The grip of a robot's teaching handle is a shell in two halves round a metal core; this is the half away from the keys. z = 0 is the wrist's face on the handle's axis, and the halves meet at x = 0.
- Outline shared with the front half: Ø79 at z = −4.5, Ø54.5 at 28, Ø70 at 96, Ø71 at the top.
- The wrist's shoulder is at z = −5, the bracket at z = 127; touch neither.
- Front half: four bosses for 2.9 × 13 mm tapping screws, at y = ±27.5, z = 66 and 110.
- Core: Ø63 discs at z = 0 to 8 and 117 to 127; Ø29 between them; M3 threads on Ø10 flats sunk to x = −13, at y = 0, z = 70 and 100.
- A Ø4.5 lead leaves through a grommet at −y, z = 13, on the joint line.
- Gloved hands push with up to 150 N.
- 1,000 a year.

Hands, gloves and knocks call for a tough skin, and the waisted outline for a mould, so the half is injection moulded in PC-ABS with a 2.5 mm wall.

The push should reach the core without bending the skin. Inner ribs at z = 4 and 122 therefore stand on the core's Ø63 discs, and two bosses bear on its flats at x = −13, where M3 screws pull the half down.

Four more bosses meet those of the front half. Their screw heads sit deep, at x = −4, so a 13 mm screw has 9 mm left for the other side. All six wells open to the back and widen outward, so they draw with the mould and need no slides. At the joint line, though, the four outer bosses by themselves stand only 0.1 mm (z = 66) and 0.8 mm (z = 110) off the skin, and mould steel that thin would break. A web 8 mm wide, almost as wide as the boss, therefore joins each of them to the skin, right up to the joint line, and leaves no thin steel beside it. The plastic between screw hole and outer face is up to 6 mm thick there, so a slight sink mark may show.

Half of the 7 mm hole for the grommet is cut in the joint line, and the lead is laid in before the shell is closed. Both ends stop 0.5 to 0.9 mm short of their neighbours.

The part in build123d (millimetres):

```python
"""Back shell."""

import math
from build123d import *

SEAM = 0.5
PITCH = {2: 0.4, 2.5: 0.45, 3: 0.5, 4: 0.7, 5: 0.8, 6: 1, 8: 1.25, 10: 1, 12: 1, 14: 1.5}
BOARD = 1.6
PILLAR = 5
SCORE = 0.4  # depth of the seam line round the handle
ISO_D = 63
LEAD_D = 4.5
LEAD_Z = 13
HANDLE = 127
SHELL = [(79, -4.5), (79, 3), (78, 11), (62, 20), (54.5, 28), (57, 38), (65, 50), (69, 66), (70, 96), (71, HANDLE - SEAM)]
SHELL_SEAM_Z = 117
SHELL_WALL = 2.5
SHELL_SCREWS, SHELL_SCREW_X, CORE_SCREWS = [(y, z) for y in (-27.5, 27.5) for z in (66, 110)], -4, [(0, 70), (0, 100)]
CORE_TOP = 8
CORE_FOOT = 10
CORE_FLAT = 13
KEY_BOARD_W = 46
KEY_BOARD_Z = (50, 115)
KEY_FLAT = 12
KEY_BOARD_X = KEY_FLAT + PILLAR
SWITCH, MAT, MAT_Z, MAT_SQUEEZE = 2.2, 1.2, 57.5, 0.4


def polar(r, angle):
    return r * math.cos(math.radians(angle)), r * math.sin(math.radians(angle))


def corners(profile):
    """A profile's corners as (diameter, z). A third number in a corner chamfers it."""
    points = []
    for before, (d, z, *bevel), after in zip(profile[-1:] + profile, profile, profile[1:] + profile):
        if not bevel:
            points.append((d, z))
        for other in (before, after) if bevel else ():
            share = bevel[0] / math.hypot((other[0] - d) / 2, other[1] - z)
            points.append((d + (other[0] - d) * share, z + (other[1] - z) * share))
    return points


def half_section(profile, plane=Plane.XZ):
    with BuildSketch(plane) as sketch:
        add(Face(Wire.make_polygon([(d / 2, z) for d, z in corners(profile)])))
    return sketch.sketch


def score(d, z):
    """A V-shaped seam line round a skin."""
    return [(d - 2 * SCORE, z), (d + 2 * SCORE, z - 2 * SCORE), (d + 2 * SCORE, z + 2 * SCORE)]


def radial(r, angle, z):
    """The plane that touches a cylinder from outside; its x runs along the axis."""
    return Plane((*polar(r, angle), z), (0, 0, 1), (*polar(1, angle), 0))


def core_depth(holes):
    """How deep the tap drill's full diameter goes."""
    return holes.depth + 3 * PITCH[holes.d]


def drill(*groups):
    """Cuts groups of holes into the part that is being built."""
    for holes in groups:
        d, depth = holes.d, holes.depth
        mouth = [(d, 0)]
        if holes.head:
            mouth = [(holes.head[0], 0), (holes.head[0], -holes.head[1]), (d, -holes.head[1])]
        if holes.sink:
            mouth = [(holes.sink, 0), (d, (d - holes.sink) / 2)]
        floor = [(0, -depth)]
        if holes.blind and holes.how == "tap":
            core = d - PITCH[d]
            floor = [(core, -depth), (core, -core_depth(holes)), (0, -core_depth(holes) - 0.18 * core)]
        if holes.blind and holes.how == "ream":
            floor = [(d - 0.2, -depth), (d - 0.2, -depth - 0.6), (0, -depth - 0.6 - 0.18 * (d - 0.2))]
        outline = Wire.make_polygon([(across / 2, 0, z) for across, z in [(0, 0), *mouth, (d, -depth), *floor]])
        with Locations(*[holes.face.location * Pos(*place) for place in holes.places]):
            add(Solid.revolve(Face(outline), 360, Axis.Z), mode=Mode.SUBTRACT)


def turned(profile, *holes):
    """A round piece: its half section revolved, then drilled."""
    with BuildPart() as piece:
        revolve(half_section(profile), Axis.Z)
        drill(*holes)
    return piece.part


def shell_section(wall=0):
    """Half section of the handle's waisted skin, or of the room inside it."""
    with BuildSketch(Plane.YZ) as sketch:
        with BuildLine():
            skin = Edge.make_spline([Vector(d / 2, z) for d, z in SHELL])
            points = [skin @ (k / 24) - Vector(wall / abs((skin % (k / 24)).Y), 0) for k in range(25)]
            Spline(*points)
            Polyline(points[-1], (0, points[-1].Y), (0, points[0].Y), points[0])
        make_face()
    return sketch.sketch


def shell_seam():
    (d0, z0), (d1, z1) = SHELL[-2:]
    return half_section(score(d0 + (d1 - d0) * (SHELL_SEAM_Z - z0) / (z1 - z0), SHELL_SEAM_Z), Plane.YZ)


def mat_outline(x, inset=0):
    with BuildSketch(Plane.YZ.offset(x)) as sketch:
        with Locations((0, (KEY_BOARD_Z[1] + MAT_Z) / 2)):
            RectangleRounded(KEY_BOARD_W - 1 - 2 * inset, KEY_BOARD_Z[1] - MAT_Z - 2 * inset, 2 if inset else 3)
    return sketch.sketch


def shell_ends(side):
    """The drafted planes in which a half ends, each looking inward."""
    return [Plane((0, 0, z + 0.01 * inward), z_dir=(-0.01 * side, 0, inward)) for z, inward in ((SHELL[0][1], 1), (SHELL[-1][1], -1))]


def shell_half(side):
    """The front (1) or back (-1) half, with the ribs that stand on the core and the bosses for the screws."""
    axis = Axis((0, 0, 0), (0, 0, -side))
    with BuildPart() as piece:
        with BuildSketch(Plane.YZ):
            with Locations(*SHELL_SCREWS):
                Circle(3.2 if side > 0 else 4.4)
        extrude(amount=side * 28, taper=-1)
        if side < 0:
            with BuildSketch(Plane.YZ):  # webs from the outer bosses to the skin, which leave no thin mould steel between
                with Locations(*[(y + math.copysign(4.5, y), z) for y, z in SHELL_SCREWS]):
                    Rectangle(9, 8)
            extrude(amount=-28, taper=-1)
            with BuildSketch(Plane.YZ.offset(-CORE_FLAT)):
                with Locations(*CORE_SCREWS):
                    Circle(4.6)
            extrude(amount=-28, taper=-1)
        else:  # the rib that squeezes the key mat's rim on to its board
            rib_x = KEY_BOARD_X + BOARD + SWITCH + MAT - MAT_SQUEEZE
            extrude(mat_outline(rib_x), 15, taper=-0.7)
            extrude(mat_outline(rib_x, MAT), 15, taper=0.7, mode=Mode.SUBTRACT)
        revolve(shell_section(0.8), axis, 180, mode=Mode.INTERSECT)
        revolve(shell_section() - shell_section(SHELL_WALL), axis, 180)
        revolve(shell_seam(), axis, 180, mode=Mode.SUBTRACT)
        for z, d in ((CORE_TOP / 2, SHELL[0][0]), (HANDLE - CORE_FOOT / 2, SHELL[-1][0])):
            revolve(half_section([(ISO_D, z - 0.7), (d - 3, z - 1.2), (d - 3, z + 1.2), (ISO_D, z + 0.7)], Plane.YZ), axis, 180)
        with BuildSketch(radial(ISO_D / 2 - 4, -90, LEAD_Z)):
            Circle(LEAD_D / 2 + 1.25)
        extrude(amount=20, mode=Mode.SUBTRACT)
        for end in shell_ends(side):
            split(bisect_by=end)
    return piece.part


def screw_wells():
    """The wells of the shell screws, open toward the back."""
    profile = [(0, 0), (3.3, 0), (3.4, -SHELL_SCREW_X), (6, -SHELL_SCREW_X), (7, 32), (0, 32)]
    return [Plane((x, y, z), (0, 0, 1), (-1, 0, 0)) * turned(profile) for x, places in ((0, SHELL_SCREWS), (-CORE_FLAT, CORE_SCREWS)) for y, z in places]


with BuildPart() as piece:
    add(shell_half(-1))
    add(screw_wells(), mode=Mode.SUBTRACT)

result = piece.part
```
